A 6 mm guide rod is fastened to a cylinder's tool plate by an M4 stud, and this nut holds it. It sits in a round pocket in the tool face, 9.6 mm in diameter and 5.5 mm deep. The pocket's floor is z = 0, with a 4.1 mm hole in it, and the stud stands up to z = 5.1.

The customer's tool lies flat across the pocket, so the nut must stay below z = 5.5. It is tightened from above to 0.8 N m, after the rods have aligned themselves, and has to come off again for service. The aluminium under it should not be marked more than necessary.

The cylinder works indoors. We use 20,000 nuts a year.

A standard M4 hexagon nut is 8.1 mm over its corners. In this pocket it would leave 0.75 mm a side for a socket's wall, so a round nut with a slotted top suits better.

It is 9 mm across, which spreads the load over most of the floor, and 5.2 mm high, which leaves 0.3 mm under the tool face. At 0.8 N m it clamps with about 0.8/(0.2 × 0.004) = 1,000 N, light work for soft C10C steel.

That steel forms cold, and 20,000 a year pay for the heading tools. The blank is formed, pierced and slotted, then tapped and zinc plated.

The slot is 1.6 mm wide and 1 mm deep, right across the top. The stud rises into it, so the driver needs a forked tip. Small chamfers ease the nut into the pocket and onto the thread.

The part in OpenSCAD (millimetres):

```openscad
// Guide nut.

$fn = 96;

EDGE_BREAK = 0.2;
LEAD_IN = 0.3;
M4 = [4, 0.7];
GUIDE_NUT_D = 9;
GUIDE_NUT_H = 5.2;
GUIDE_NUT_SLOT_W = 1.6;
GUIDE_NUT_SLOT_DEPTH = 1;
eps = 0.01;

// Half section of the nut: radius along x, height along y.
module nut_profile() {
    r = GUIDE_NUT_D / 2;
    bore = M4[0] / 2;
    polygon([
        [bore + EDGE_BREAK, 0],
        [r - LEAD_IN, 0],
        [r, LEAD_IN],
        [r, GUIDE_NUT_H - LEAD_IN],
        [r - LEAD_IN, GUIDE_NUT_H],
        [bore, GUIDE_NUT_H],
        [bore, EDGE_BREAK]
    ]);
}

module nut() {
    difference() {
        rotate_extrude() nut_profile();
        // Driver slot across the top.
        translate([-GUIDE_NUT_D / 2 - eps, -GUIDE_NUT_SLOT_W / 2, GUIDE_NUT_H - GUIDE_NUT_SLOT_DEPTH])
            cube([GUIDE_NUT_D + 2 * eps, GUIDE_NUT_SLOT_W, GUIDE_NUT_SLOT_DEPTH + eps]);
    }
}

nut();
```
